A drone's battery, up to 110 g, is strapped down on this seat in the middle of its flat deck; one per craft, 3,000 a year. The strap is 15 mm wide and 1.4 mm thick, runs across the craft between seat and deck, and is pulled tight by hand to about 20 N on each side, which presses up under the seat with 40 N while the battery presses down on it as hard. From the centre, the deck has M2 threads at 11.5 mm ahead and behind, 10 mm to each side. The screws have 3.8 mm heads, are secured with thread lock, and clamp on metal sleeves 3 mm across and 2 mm high. A 14 × 24 mm grip pad is stuck on top, its long side across the craft.

The strap wants a tunnel, so the seat is a low bridge. I mould it in plain PA6, which is tough and isn't crazed by the thread lock.

The tunnel is 15.6 × 1.8 mm, enough to thread a 15 × 1.4 mm strap. Over it lies a roof 1.8 mm thick and 28 mm long, on legs 1.2 mm wide. The strap turns up round the roof's two ends with 20 N each. If only the last 5 mm of roof carries that, 20 × 15.6 / 8 = 39 N·mm on about 2.6 mm³ gives 15 MPa, which PA6 bears.

Four ears, 2 mm thick, reach out to the screws. Their 3 mm holes take the sleeves, which are as high as the ears, so the screws tighten on metal and the nylon can't creep loose. The heads still overlap the ears by 0.4 mm all round and hold them down. The top is 18 × 28 mm with chamfered edges, and its flat takes the whole pad.

The part in FreeCAD (millimetres):

```python
"""Battery seat. A bridge over the strap."""

import FreeCAD as App
import Part
from FreeCAD import Vector


def fourfold(x, y):
    """Front left, front right, rear right, rear left."""
    return [(-x, -y), (-x, y), (x, y), (x, -y)]


SPACER = (3, 1)  # the first is the sleeves' outside diameter; the second isn't used here
SEAT, SEAT_R, SEAT_EDGE, SEAT_EAR_R, SEAT_EAR_T = (18, 28, 3.6), 1.5, 0.8, 2.8, 2  # sleeves carry the screws' load past the ears
SEAT_SCREWS = fourfold(11.5, 10)
TUNNEL = (15.6, 1.8)

seat = Part.makeBox(*SEAT, Vector(-SEAT[0] / 2, -SEAT[1] / 2, 0))
seat = seat.makeFillet(SEAT_R, [e for e in seat.Edges if e.BoundBox.ZLength > SEAT[2] / 2])
seat = seat.makeChamfer(SEAT_EDGE, [e for e in seat.Edges if e.CenterOfMass.z > SEAT[2] - 0.001])

ears = []
for x, y in SEAT_SCREWS[:2]:
    x, r = abs(x), SEAT_EAR_R
    slot = Part.Wire([
        Part.LineSegment(Vector(-x, y - r, 0), Vector(x, y - r, 0)).toShape(),
        Part.Arc(Vector(x, y - r, 0), Vector(x + r, y, 0), Vector(x, y + r, 0)).toShape(),
        Part.LineSegment(Vector(x, y + r, 0), Vector(-x, y + r, 0)).toShape(),
        Part.Arc(Vector(-x, y + r, 0), Vector(-x - r, y, 0), Vector(-x, y - r, 0)).toShape(),
    ])
    ears.append(Part.Face(slot).extrude(Vector(0, 0, SEAT_EAR_T)))
seat = seat.multiFuse(ears).removeSplitter()

for x, y in SEAT_SCREWS:
    seat = seat.cut(Part.makeCylinder(SPACER[0] / 2, SEAT_EAR_T, Vector(x, y, 0)))
seat = seat.cut(Part.makeBox(TUNNEL[0], SEAT[1], TUNNEL[1], Vector(-TUNNEL[0] / 2, -SEAT[1] / 2, 0)))

result = seat
Part.show(result)
```
